A small upright motor drives the wheel of a toy car through this part. Datum: the height of the wheel's axle, on the motor shaft's axis; sizes in mm.

- Shaft: plain steel, 2 across, coming from above, with its tip at -1.7. The part is pushed on from below by hand, with the gear already in place.
- Gear: acetal, 44 straight teeth, 2 wide, module 0.5, 20 degrees, its axis 13.5 away. One turn must move it by one tooth, and the gear must not drive back.
- Room: the motor's neck ends at +8.5, the floor is at -13.5.
- Loads at stall: 3.5 mN m, and 3.7 N along the shaft, away from the motor.
- It turns at up to 3600 rpm, clockwise seen from above, without grease, indoors.
- 100,000 a year.

One tooth a turn means one start, with a lead of 1.57 mm. The centre distance leaves a pitch diameter of 5 mm, so the lead angle is 5.7 degrees. Dry acetal on acetal has a friction angle near 15 degrees, which locks the gear. The thread is right-handed and 8 mm long, about five turns.

The shaft is smooth, so the grip must come from the bore. It is 1.98 mm wide with three crush ribs that close to 1.8 mm. The press fit alone resists the 3.7 N pull, which is to be tested. The ribs give way and absorb the moulding scatter, and 0.9 mm of wall stays under the thread's root.

The bore steps down to 1.2 mm at a depth of 5.7 mm. That step meets the shaft's tip and centres the thread on the gear, while the smaller hole lets air out. The mould splits along the axis, so the thread needs no unscrewing, and a core pin from each end forms the two bores.

The model, in build123d:

```python
"""Worm. Centred on its origin, where a thread gap looks toward -x."""

import math
from build123d import *

UNDER = (Align.CENTER, Align.CENTER, Align.MAX)
LEAD_IN = 0.3
BOARD_T = 1.6
MODULE, PRESSURE_ANGLE, ROOT_FILLET = 0.5, 20, 0.12
BACKLASH = 0.08  # taken off both the gear's tooth and the worm's thread
WORM_PITCH_D, WORM_L = 5, 8  # one start, right-handed
WORM_LEAD = math.pi * MODULE
PRESS_BORE = 1.98  # 1 % tight on a 2 mm shaft; the ribs bite 0.2 and take up the mould's scatter
WORM_RIBS, WORM_RIB_W, WORM_GRIP_D = 3, 0.3, 1.8  # the motor's shaft is plain, so the worm's bore has crush ribs
WORM_VENT_D = 1.2  # the bore steps down to this, and the step stops on the shaft's tip
AXLE_DROP = 8.5
TYRE_BORE, TYRE_CORD = 22, 2.5  # metric O-ring
TYRE_D = TYRE_BORE + 2 * TYRE_CORD
AXLE_Z = TYRE_D / 2
BOARD_Z = AXLE_Z + AXLE_DROP
DECK_Z = BOARD_Z + BOARD_T
SHAFT_OUT = 11.8
WORM_FLOOR = DECK_Z - SHAFT_OUT - AXLE_Z

pitch_r = WORM_PITCH_D / 2
root_r, tip_r = pitch_r - 1.25 * MODULE, pitch_r + MODULE
turns = math.ceil(WORM_L / WORM_LEAD / 2)

def gap(r):
    return WORM_LEAD / 4 + BACKLASH / 2 + (r - pitch_r) * math.tan(math.radians(PRESSURE_ANGLE))

with BuildPart() as groove:
    with BuildLine():
        path = Helix(WORM_LEAD, WORM_LEAD, pitch_r)
    with BuildSketch(Plane.XZ) as section:
        Polygon(*[(r, hand * gap(r)) for r, hand in ((root_r, -1), (tip_r + 0.1, -1), (tip_r + 0.1, 1), (root_r, 1))], align=None)
        fillet(section.vertices().group_by(Axis.X)[0], ROOT_FILLET)
    sweep(path=path, is_frenet=True)
with BuildPart() as worm:
    Cylinder(tip_r, WORM_L, rotation=(0, 0, 45))
    chamfer(worm.edges().filter_by(GeomType.CIRCLE), LEAD_IN)
    with BuildSketch(Plane.XY.offset(WORM_FLOOR)):
        Circle(PRESS_BORE / 2)
        with PolarLocations((WORM_GRIP_D + WORM_RIB_W) / 2, WORM_RIBS, start_angle=180 / WORM_RIBS):
            Circle(WORM_RIB_W / 2, mode=Mode.SUBTRACT)
    extrude(amount=WORM_L, mode=Mode.SUBTRACT)
    Hole(WORM_VENT_D / 2)
    for end, d in ((Plane.XY, PRESS_BORE), (Plane.YX, WORM_VENT_D)):
        with Locations(end.offset(WORM_L / 2)):
            Cone(d / 2 - LEAD_IN, d / 2 + LEAD_IN, 2 * LEAD_IN, align=UNDER, mode=Mode.SUBTRACT)  # lead-ins of bore, ribs and vent
    for turn in range(-turns, turns + 1):
        with Locations((0, 0, (turn - 0.5) * WORM_LEAD)):
            add(groove.part, mode=Mode.SUBTRACT)

result = worm.part
```
